Please design the lower body of an air-operated gripper. It holds the steel nose sleeve and takes the release air.

Heights are from the sheet. A soft ring, 30 mm round, seats under the body at 10.7; the barrel, 29.4 mm square, stands on top at 44.2. The sleeve drops in from above. It is 20.42 mm across, waisted to 17.6 mm from 29.6 to 39.6, with a 24 mm collar, 1.4 thick, whose underside lies at 42.7 and whose clocking flat is 10.9 behind the axis. Its O-rings, at 27 and 41.2, measure 21.2 mm before they are squeezed to 20.5.

A G1/8 fitting with a 6 mm stud enters the front at 34.6. Bracket screws, M4 in pairs 12 mm apart, enter all four sides by 3.5 mm at 15.7. Four M3 screws on a 22 mm square reach down to 36.

The collar presses down with 348 N; the air is at 6 bar. Keep within 34 mm square. We need 1,500 a year.

Most of this part is holes in flat sides, so I mill it from square bar in 6061 and bore it on the lathe. Aluminium keeps it light, and the load is small: 348 N on about 90 mm² of ledge is 4 MPa. It is anodised.

The seat is 20.5 mm, H8, for the O-rings. The lower ring has to pass the port's edge on its way in, which would cut it. So the bore opens to 21.2 mm over 10 mm of height there, with ramps that squeeze the ring gently again. The pocket is 1.5 mm deep for the 1.4 mm collar, and its flat clocks the sleeve.

The port runs through to the seat, so the stud can go fully home: its end stops 9 mm from the axis, 0.2 mm short of the sleeve's waist. The M4 holes are tapped 5 mm deep. Their drillings break into the seat, but well below the lower O-ring. The M3 threads are 9.2 mm deep for 8.2 mm of screw. A neck of 25.5 mm leaves 2.5 mm of wall.

The part in CadQuery (millimetres):

```python
"""Housing."""

from math import radians, tan
import cadquery as cq

RING_H = 10.7
FLANGE_H = 9.5
NECK_H = 6
BLOCK_H = 18
Z_FLANGE = RING_H
Z_NECK = Z_FLANGE + FLANGE_H
Z_BLOCK = Z_NECK + NECK_H
Z_BARREL = Z_BLOCK + BLOCK_H
SIDE = 30
CORNER = 2
NECK_D = 25.5
NECK_R = 1.5
EDGE = 0.15  # edge break
DRILL_ANGLE = 118
G18_D = 9.728
G18_DRILL = 8.8
G18_SINK = 10.1
Z_RELEASE = 34.6
GRIP_THREAD = 7.5  # to the tap's tip; its lead lies past the fitting's stud
GRIP_DEPTH = 8.9  # room under the tap's tip
M4_D = 4
M4_DRILL = 3.3
M4_SINK = 4.2
M4_SPACING = 12
M4_THREAD = 5
M4_DEPTH = 6.1
Z_LOWER_ROW = 15.7
M3_D = 3
M3_DRILL = 2.5
M3_SINK = 3.2
TIE_SPACING = 22
TIE_THREAD = 9.2
TIE_DEPTH = 10.7
NOSE_D = 20.5
COLLAR_D = 24
COLLAR_FLAT = 10.9
COLLAR_CORNER_R = 4
POCKET_H, POCKET_PLAY = 1.5, 0.1
Z_POCKET = Z_BARREL - POCKET_H
RELIEF_D = 21.2  # the sleeve's seals pass the port untouched
RELIEF_H = 10
RAMP_H = 0.75
SEAT_EDGE = 0.3
FRONT, RIGHT, BACK, LEFT = (0, -1, 0), (1, 0, 0), (0, 1, 0), (-1, 0, 0)
TIES = [(sx * TIE_SPACING / 2, sy * TIE_SPACING / 2) for sx, sy in ((1, 1), (-1, 1), (-1, -1), (1, -1))]


def point_length(d):
    """Length of a twist drill's point."""
    return d / 2 / tan(radians(DRILL_ANGLE / 2))


def side_face(normal, z):
    """A side of the square body at height z: x runs across it, and z points out."""
    out = cq.Vector(normal)
    return cq.Plane(out * (SIDE / 2) + cq.Vector(0, 0, z), cq.Vector(0, 0, 1).cross(out), out)


def turned(outline):
    """A solid of revolution about z, from (radius, z) corners."""
    return cq.Workplane("XZ").polyline(outline).close().revolve(360, (0, 0), (0, 1))


def tapped_hole(d, thread, drill, depth, sink):
    """What countersink, drill and tap take out below z = 0."""
    tip = point_length(drill)
    return turned([(0, 0), (sink / 2, 0), (d / 2, (d - sink) / 2), (d / 2, -thread), (drill / 2, -thread), (drill / 2, -depth), (0, -depth - tip)])


def placed(tool, plane, points):
    """Copies of a tool at these points of a plane."""
    return cq.Workplane(plane).pushPoints(points).eachpoint(lambda loc: tool.val().moved(loc), True)


def collar_outline(grow=0.0):
    """Round, with one flat at the back that clocks the sleeve."""
    return (
        cq.Sketch()
        .circle(COLLAR_D / 2 + grow)
        .push([(0, COLLAR_FLAT + grow + SIDE / 2)])
        .rect(SIDE, SIDE, mode="s")
        .reset()
        .vertices(">Y")
        .fillet(COLLAR_CORNER_R + grow)
        .reset()
    )


def housing_bore():
    """(radius, z) of the sleeve's seat, from the top down."""
    seat, relief = NOSE_D / 2, RELIEF_D / 2
    high, low = Z_RELEASE + RELIEF_H / 2, Z_RELEASE - RELIEF_H / 2
    return [(relief, Z_BARREL), (relief, Z_POCKET), (seat, Z_POCKET - RAMP_H), (seat, high + RAMP_H), (relief, high), (relief, low),
            (seat, low - RAMP_H), (seat, Z_FLANGE + SEAT_EDGE), (seat + SEAT_EDGE, Z_FLANGE)]


# flange and port block
housing = (
    cq.Workplane("XY", origin=(0, 0, Z_FLANGE))
    .box(SIDE, SIDE, Z_BARREL - Z_FLANGE, centered=(True, True, False))
    .edges("|Z")
    .chamfer(CORNER)
    .faces(">Z")
    .edges()
    .chamfer(EDGE)
)

# neck
neck = (
    cq.Workplane("XZ")
    .moveTo(SIDE, Z_NECK)
    .lineTo(NECK_D / 2 + NECK_R, Z_NECK)
    .tangentArcPoint((NECK_D / 2, Z_NECK + NECK_R), relative=False)
    .lineTo(NECK_D / 2, Z_BLOCK - NECK_R)
    .tangentArcPoint((NECK_D / 2 + NECK_R, Z_BLOCK), relative=False)
    .lineTo(SIDE, Z_BLOCK)
    .close()
    .revolve(360, (0, 0), (0, 1))
)
housing = housing.cut(neck)

# the sleeve's seat and the pocket for its collar
housing = housing.cut(turned([(0, Z_BARREL), *housing_bore(), (0, Z_FLANGE)]))
pocket = cq.Workplane("XY", origin=(0, 0, Z_POCKET)).placeSketch(collar_outline(POCKET_PLAY)).extrude(POCKET_H)
housing = housing.cut(pocket)

# release port, G1/8, open to the seat
port = tapped_hole(G18_D, GRIP_THREAD, G18_DRILL, GRIP_DEPTH, G18_SINK)
housing = housing.cut(placed(port, side_face(FRONT, Z_RELEASE), [(0, 0)]))

# M4 pairs
m4 = tapped_hole(M4_D, M4_THREAD, M4_DRILL, M4_DEPTH, M4_SINK)
for side in (FRONT, RIGHT, BACK, LEFT):
    housing = housing.cut(placed(m4, side_face(side, Z_LOWER_ROW), [(-M4_SPACING / 2, 0), (M4_SPACING / 2, 0)]))

# threads for the tie screws
m3 = tapped_hole(M3_D, TIE_THREAD, M3_DRILL, TIE_DEPTH, M3_SINK)
housing = housing.cut(placed(m3, cq.Plane.named("XY", (0, 0, Z_BARREL)), TIES))

result = housing
```
